The bell is the rotating top of a drone motor. It joins the magnet ring to the shaft and is the seat for the propeller.

Heights from the motor's mounting face:
- Steel magnet ring: 25.6 mm bore, 28 mm outside, top face at 13.7 mm. The bell must centre it. Magnets line the bore up to 12.1 mm, and the bell must stay clear of them.
- Shaft: 5.03 mm seat, above a collar face at 14.6 mm.
- Propeller: hub 13 mm across, standing at 18 mm, clamped by a nut. It must not slip.
- Below: stator to 12.2 mm, with copper coils up to 13.7 mm inside a radius of 10 mm. They need cooling air.

It runs at 30,000 rpm, passes 0.2 N m and lifts 16 N. Good balance matters more than looks. Dusty outdoor air. 8,000 a year.

Centring comes first: ring spigot and shaft bore are turned in one chucking while the rim is still whole. Petals are milled on the same stub, and parting off comes last, so no jaw squeezes the thin feet. 7075-T6 keeps it light and strong; it is tumbled and anodised.

The spigot is 25.65 mm, up to 0.05 mm tight in the ring. Because the feet can spring, the press only centres and an adhesive carries the torque. The spigot ends at 12.2 mm, only 0.1 mm above the magnets, so its 1.5 mm length may come out a little short but never long.

The hub is 3.4 mm thick, from the shaft's collar to the propeller. Its underside at 14.6 mm clears the coils by about 0.9 mm. Five slotted petals replace a closed top, which lets air through to the copper and takes mass off the rotor. They are evenly spaced, for balance. Ten 1 mm holes under the propeller's hub give its plastic edges to bite into.

CAD program (CadQuery, mm):

```python
"""Motor bell."""

import math
import cadquery as cq

STATOR_Z = 5.2
SHEET_T = 0.35
SHEETS = 20
STATOR_H = SHEETS * SHEET_T
STATOR_TOP = STATOR_Z + STATOR_H
RING_D = 28
RING_BORE = 25.6
RING_Z = 4.6
RING_H = 9.1
RING_PRESS = 0.05
RING_TOP = RING_Z + RING_H
BELL_UNDER, BELL_TOP, BELL_SEAT_D, BELL_SPIGOT_D, BELL_SKIRT_BORE = 14.6, 18, 10.6, RING_BORE + RING_PRESS, 23
BELL_CROWN = [(BELL_SEAT_D / 2, BELL_TOP), (5.7, 17.6), (10.5, 16.8), (12.7, 15.7), (RING_D / 2, RING_TOP + 0.4)]  # radius, height
PETALS = 5
PETAL_WINDOW = [(5.2, 36, 0.9), (9.3, 16, 6), (12.2, 8, 0.9), (13, 13, 0), (15, 13, 0)]  # radius, angle from a petal, corner radius
PETAL_SLOT = [(7.3, 1.25), (11, 0.8)]  # centre and radius of each end
GRIP_HOLES, GRIP_R, GRIP_D = 10, 4.1, 1
SHAFT_D = 5
EDGE = 0.3  # lead-in chamfers


def polar(radius, angle):
    return radius * math.cos(math.radians(angle)), radius * math.sin(math.radians(angle))


def rounded(corners):
    """A polygon of (x, y, corner radius)."""
    points = [(x, y) for x, y, _ in corners]
    outline = cq.Sketch().polygon([*points, points[0]])
    for x, y, radius in corners:
        if radius:
            outline = outline.reset().vertices(cq.selectors.NearestToPointSelector((x, y, 0))).fillet(radius)
    return outline.reset()


def teardrop(x0, r0, x1, r1):
    """Two circles on the x axis and their common tangents."""
    slant = math.degrees(math.acos((r0 - r1) / (x1 - x0)))
    (ax, ay), (bx, by) = polar(r0, slant), polar(r1, slant)
    return (
        cq.Workplane("XY")
        .moveTo(x0 + ax, ay)
        .threePointArc((x0 - r0, 0), (x0 + ax, -ay))
        .lineTo(x1 + bx, -by)
        .threePointArc((x1 + r1, 0), (x1 + bx, by))
        .close()
    )


BELL_INSIDE = [(BELL_SKIRT_BORE / 2, STATOR_TOP), (BELL_SKIRT_BORE / 2, RING_TOP), (BELL_SKIRT_BORE / 2 - 0.9, BELL_UNDER), (SHAFT_D / 2 + EDGE, BELL_UNDER),
               (SHAFT_D / 2, BELL_UNDER + EDGE)]
BELL_RIM = [(BELL_SPIGOT_D / 2 - EDGE, STATOR_TOP), (BELL_SPIGOT_D / 2, STATOR_TOP + EDGE), (BELL_SPIGOT_D / 2, RING_TOP), (RING_D / 2, RING_TOP)]


def bell_window():
    """The opening between two petals; it runs out through the rim and leaves each petal a foot."""
    mirrored = [(radius, 360 / PETALS - angle, r) for radius, angle, r in reversed(PETAL_WINDOW[1:])]
    return rounded([(*polar(radius, angle), r) for radius, angle, r in [*PETAL_WINDOW, (RING_D * 0.6, 180 / PETALS, 0), *mirrored]])


bell = (
    cq.Workplane("XZ")
    .polyline([*BELL_CROWN[2::-1], (SHAFT_D / 2, BELL_TOP), *BELL_INSIDE[::-1], *BELL_RIM, BELL_CROWN[-1]])
    .threePointArc(BELL_CROWN[3], BELL_CROWN[2])
    .close()
    .revolve(360, (0, 0, 0), (0, 1, 0))
)

window = cq.Workplane("XY").placeSketch(bell_window()).extrude(BELL_TOP)
slot = teardrop(*PETAL_SLOT[0], *PETAL_SLOT[1]).extrude(BELL_TOP)
for i in range(PETALS):
    angle = i * 360 / PETALS
    bell = bell.cut(window.rotate((0, 0, 0), (0, 0, 1), angle))
    bell = bell.cut(slot.rotate((0, 0, 0), (0, 0, 1), angle))

# the propeller's hub bites into these
grips = cq.Workplane("XY").polarArray(GRIP_R, 0, 360, GRIP_HOLES).circle(GRIP_D / 2).extrude(BELL_TOP + 1)
bell = bell.cut(grips)

result = bell
```
